- Two of these, one on each side of a track's drive wheel, join its axle to a sprung arm.
- Datum: the arm's pivot; x runs to the axle, y up from that line.
- A 32 mm cross tube at x = 135 carries both legs.
- The 20 mm axle sits at x = 265. It must move 8 mm forward for the chain, and leave rearward with the wheel.
- An M6 screw draws the axle back from a 38 mm wide cap on the leg's rear end. The axle's washer is 37 mm across.
- The inner leg takes a damper's M12 screw at (208, -12), held in a tapped boss, 24 mm across and 15 mm long, that is welded to the leg's face away from the wheel; the outer leg takes a chain roller's M12 bolt at (115, -74).
- Loads at the axle, per leg: 700 N up, 500 N sideways, 2,150 N forward.
- Stay within 85 mm of the axle behind it, inside the belt.
- 800 a year; slush and salt.

Sideways load in turns decides the thickness. At the damper's hole 39 mm of the leg's height remains, and 500 N acts 57 mm away: 29 N m. In 8 mm plate that is some 70 MPa; in 5 mm it would be about 175 MPa, too near yield for a part that takes shocks.

The leg is laser cut from S235, which welds to the cross tube. Every leg has both 12.5 mm holes, for damper and roller, so one flat shape serves both sides of the wheel.

A 20.6 mm slot, open to the rear, lets the wheel out with its axle. It runs 8 mm ahead of the axle's place for chain adjustment. The tail ends 46 mm behind the axle, clear of its washer, and is 42 high, so the cap bears on both prongs. These carry 2,150 N on 2 x 10.7 x 8 mm, about 13 MPa.

CAD program (CadQuery, mm):

```python
"""Swingarm leg. X runs from the pivot to the axle, whose slot is open to the rear. One shape serves both sides of the wheel."""

import math
import cadquery as cq


def sin(a): return math.sin(math.radians(a))


def cos(a): return math.cos(math.radians(a))


def polar(at, r, a): return (at[0] + r * cos(a), at[1] + r * sin(a))


def heading(a, b): return math.degrees(math.atan2(b[1] - a[1], b[0] - a[0]))


def seen_from(origin, a, p): return polar((0, 0), math.dist(origin, p), heading(origin, p) - a)


BELT_T = 10
TREAD_H = 12
RUN_Z = BELT_T + TREAD_H  # where the wheels run on the belt
DRUM_R = 87
AXLE = (435, RUN_Z + DRUM_R)
DAMPER_L = 190
REAR_DAMPER_TOP = (434, 304)
REAR_DAMPER_LEAN = 17
REAR_DAMPER_FOOT = polar(REAR_DAMPER_TOP, DAMPER_L, -90 - REAR_DAMPER_LEAN)
JACKSHAFT = (195, 222)  # also the swingarm's pivot
SWING_L, SWING_ANGLE = math.dist(JACKSHAFT, AXLE), heading(JACKSHAFT, AXLE)
SWING_TUBE_AT = 135
SWING_TUBE_D = 32
LEG_T = 8
LEG_TAIL = 46
AXLE_D = 20
GUIDE = (268, 106)


def outline(points, thickness):
    """A closed polygon as a plate; the third number in a point rounds that corner."""
    plate = cq.Workplane("XY").polyline([p[:2] for p in points]).close().extrude(thickness)
    for x, y, r in points:
        corner = cq.selectors.NearestToPointSelector((x, y, thickness / 2))
        plate = plate.edges("|Z").edges(corner).fillet(r)
    return plate


guide, foot = (seen_from(JACKSHAFT, SWING_ANGLE, p) for p in (GUIDE, REAR_DAMPER_FOOT))
tail, slot = SWING_L + LEG_TAIL, AXLE_D / 2 + 0.3

part = outline([(SWING_TUBE_AT - 26, 25, 22), (tail, 21, 3), (tail, -21, 3), (SWING_TUBE_AT + 45, -31, 60), (guide[0] + 12, guide[1] - 19, 14), (guide[0] - 19, guide[1] - 12, 14)], LEG_T)
part = part.cut(
    cq.Workplane("XY")
    .center(tail, 0)
    .slot2D(2 * (LEG_TAIL + 8) + 2 * slot, 2 * slot)
    .extrude(LEG_T)
)
part = (
    part.faces(">Z").workplane(origin=(0, 0, 0))
    .pushPoints([(SWING_TUBE_AT, 0)]).hole(SWING_TUBE_D + 0.3)
)
part = (
    part.faces(">Z").workplane(origin=(0, 0, 0))
    .pushPoints([guide, foot]).hole(12.5)
)

result = part
```
